- Holds a felt filter down in its pocket inside a robot vacuum's dust bin. The user pulls it out by hand to clean the felt.
- Datum: the ledge that the felt lies on; z up.
- Felt: 55.8 × 35.8 × 2, corner radius about 10.
- Pocket: 56.1 × 36.1 at its mouth, z 7.3, narrowing 0.6° per side toward the ledge.
- A bead 16 long juts 0.25 from the middle of each long side, lowest at z 5.4 and full from z 5.7 to 6.
- The pocket's walls are polypropylene, about 1.3 thick above the ledge and free at the top.
- The bin's cover closes the space at z 18.5.
- 1.2 L/s of dusty air flows down through the felt, and none should pass round its edge.
- Washed often. 200,000 a year.

Air pushes the felt onto its ledge, so the frame mainly has to seal the edge. Pressed home, its foot stands at z 1.6 and squeezes the 2 mm felt by 0.4 mm all round. Its top, at z 5.3, is then 0.1 mm under the beads. Let go, the felt lifts it against them, which leaves 0.3 mm of squeeze.

The rim is about 1.6 mm wide. Two crossed bars, 1.4 mm thick, stiffen it and keep the felt flat while covering little of it.

The rim, 55.84 × 35.84 at its top, has 0.11 mm of play a side in the pocket. Mouldings of this size vary by 0.1 mm or more, so with only 0.01 mm a side many frames would jam above the felt. Beads that jut 0.25 would catch this rim by only 0.14 mm a side. The bin's designer is therefore asked to move them in by 0.1 mm, slopes and all, so that they jut 0.35 and catch it by 0.24 mm. The squeeze and the snap given here count on that.

Wet, dusty fingers need something to hold, so a tab 14 mm wide rises from the middle to z 17.7, 0.8 mm under the cover. A straight pull brings the frame past the beads.

The short bar props the rim right between the beads, so it is mainly the pocket's walls that give in that snap: 0.24 mm each, 6 mm above the ledge, a strain of 1.5 × 1.3 × 0.24 / 6² = 1.3%. Polypropylene takes that and doesn't mind washing. The frame is injection moulded, parted at its top edge. The rim's inside widens by 1° toward the foot, as the gaps beside the bars do, so the steel in the four openings leaves downward. If the inside leaned the other way, that steel would be trapped by 0.06 mm whether it left upward or downward. The plastic enters at the end of the tab, so no gate mark spoils the sealing foot.

The model, in FreeCAD:

```python
"""Filter frame. Here z starts at the floor under the robot; the ledge that the felt lies on is at FILTER_Z."""

import math

import FreeCAD as App
import Part
from FreeCAD import Vector

DRAFT = 1
BIN_TOP = 58.2
FILTER_SIZE = (56, 36)
FILTER_Z = 39.7
FILTER_T = 2
POCKET_TOP = 47
FRAME_FOOT = FILTER_Z + 0.8 * FILTER_T
FRAME_TOP = POCKET_TOP - 2
GRIP_TOP = BIN_TOP - 0.8


def pad(width, length, radius, z):
    """A closed wire at height z, centred on the z axis."""
    x, y = width / 2 - radius, length / 2 - radius
    corners = [(x, y), (-x, y), (-x, -y), (x, -y)]
    if not radius:
        points = [Vector(px, py, z) for px, py in corners]
        return Part.makePolygon(points + points[:1])
    arcs = [
        Part.makeCircle(radius, Vector(px, py, z), Vector(0, 0, 1), 90 * i, 90 * (i + 1))
        for i, (px, py) in enumerate(corners)
    ]
    edges = []
    for arc, following in zip(arcs, arcs[1:] + arcs[:1]):
        edges += [arc, Part.makeLine(arc.Vertexes[-1].Point, following.Vertexes[0].Point)]
    return Part.Wire(edges)


def prism(width, length, radius, z0, z1, draft=DRAFT):
    """The pad, drawn at z0 and narrowing toward z1."""
    inset = abs(z1 - z0) * math.tan(math.radians(draft))
    end = pad(width - 2 * inset, length - 2 * inset, radius - inset if radius else 0, z1)
    return Part.makeLoft([pad(width, length, radius, z0), end], True, True)


def filter_outline(by=0):
    """Width, length and corner radius."""
    return FILTER_SIZE[0] + 2 * by, FILTER_SIZE[1] + 2 * by, 10 + by


# The rim has 0.11 of play a side in the pocket; its inside widens toward the foot, as the gaps beside the bars do
frame = prism(*filter_outline(-0.08), FRAME_TOP, FRAME_FOOT, 0.6)
frame = frame.cut(prism(*filter_outline(-1.7), FRAME_FOOT, FRAME_TOP))
frame = frame.fuse(prism(1.4, FILTER_SIZE[1] - 1, 0, FRAME_TOP, FRAME_FOOT))
frame = frame.fuse(prism(FILTER_SIZE[0] - 1, 1.4, 0, FRAME_TOP, FRAME_FOOT)).removeSplitter()
# The grip that pulls it out from under the pocket's beads
frame = frame.fuse(prism(14, 1.4, 0, FRAME_TOP, GRIP_TOP, 0.6)).removeSplitter()

result = frame
Part.show(result)
```
